A charger shows its state by a line of light on its front. This part brings the light there from lamps on a circuit board, and it closes the slot it passes through, as the case is sealed to IP54.

Measure from the inner face of the case's front wall, outward positive. The wall is polycarbonate, 2.2 mm thick, with a slot 59.3 × 2.3 mm. A separate outer cover has a slot of 59.8 × 2.4 mm in line with it, and its show face is at +5.7 mm, its inner face at +3.2 mm. The lamps' board is at −8.7 mm; keep at least 1.5 mm free above it. Drivers should see an even line, not separate dots. The front has to stand knocks to IK10 and −30 to +40 °C. Quantity: 100,000 a year.

The part is a blade with a flange round it, moulded in a diffusing grade of PC, which blends the lamps into one line. PC also welds to the polycarbonate wall.

The flange is 65 × 8 mm and 2 mm thick. It overlaps the slot by nearly 3 mm all round, which leaves room for a continuous weld on the inside, so the weld is the seal and no gasket is needed. The flange's outer face has a ridge for the ultrasonic weld to melt, 0.5 mm high with a 60° point, unbroken round the slot. A flat face would melt in patches and could leak. The ridge is drawn as moulded; once it has melted, the flange lies flat on the wall. The outer blade is 59 × 2.1 mm and ends 1.1 mm under the show face, so a knock lands on the cover first. For IK10, 0.1 mm would not be enough: the cover has 1 mm of air behind it and gives far more than 0.1 mm under a blow of 20 J, so the blade would be struck too and would push the flange off the wall, against the weld that seals. The blade is therefore 4.6 mm long: when the cover meets the wall, its show face is at 2.2 + 2.5 = 4.7 mm, still 0.1 mm clear of the blade. The inner blade reaches to 2 mm above the board to catch the light close to the lamps. Both blades taper by 0.6° away from the flange, where the mould parts.

The part in CadQuery (millimetres):

```python
"""Light guide."""

import cadquery as cq

DEPTH = 106
DRAFT = 1
RIB_DRAFT = 0.6
LIGHT_L = 59
LIGHT_W = 2
RIDGE = 0.5  # height of the ridge that the weld melts
RIDGE_ANGLE = 60
SHELL = 2.2
SHELL_INSET = 3.5
COVER_GAP = 1  # air behind the cover, which a blow closes
ROOF = DEPTH - SHELL_INSET - SHELL
BOARD_T = 1.6
CONTROL_Z = 90
CONTROL_TOP = CONTROL_Z + BOARD_T


def front(z):
    return cq.Plane(origin=(0, 0, z), xDir=(1, 0, 0), normal=(0, 0, 1))


def rear(z):
    """A sketch plane that faces inward, to the lamps' board."""
    return cq.Plane(origin=(0, 0, z), xDir=(-1, 0, 0), normal=(0, 0, -1))


# flange, then the outer and the inner blade
flange = cq.Sketch().rect(LIGHT_W + 6, LIGHT_L + 6).vertices().fillet(2).reset()
guide = cq.Workplane(rear(0)).placeSketch(flange).extrude(2, taper=DRAFT)
for plane, height in ((front(0), DEPTH - COVER_GAP - ROOF - 0.1), (rear(0), ROOF - CONTROL_TOP - 2)):
    blade = (
        cq.Workplane(plane)
        .slot2D(LIGHT_L, LIGHT_W + 0.1, 90)
        .extrude(height, taper=RIB_DRAFT)
    )
    guide = guide.union(blade)

# weld ridge: a slot that narrows outward, hollowed by one that narrows inward; they cross at its point
ridge, hollow = (
    cq.Workplane(plane)
    .slot2D(LIGHT_L + 3.7, LIGHT_W + 3.7, 90)
    .extrude(height, taper=RIDGE_ANGLE / 2)
    for plane, height in ((front(0), 1.5 * RIDGE), (rear(2 * RIDGE), 3 * RIDGE))
)
guide = guide.union(ridge.cut(hollow))

result = guide
```
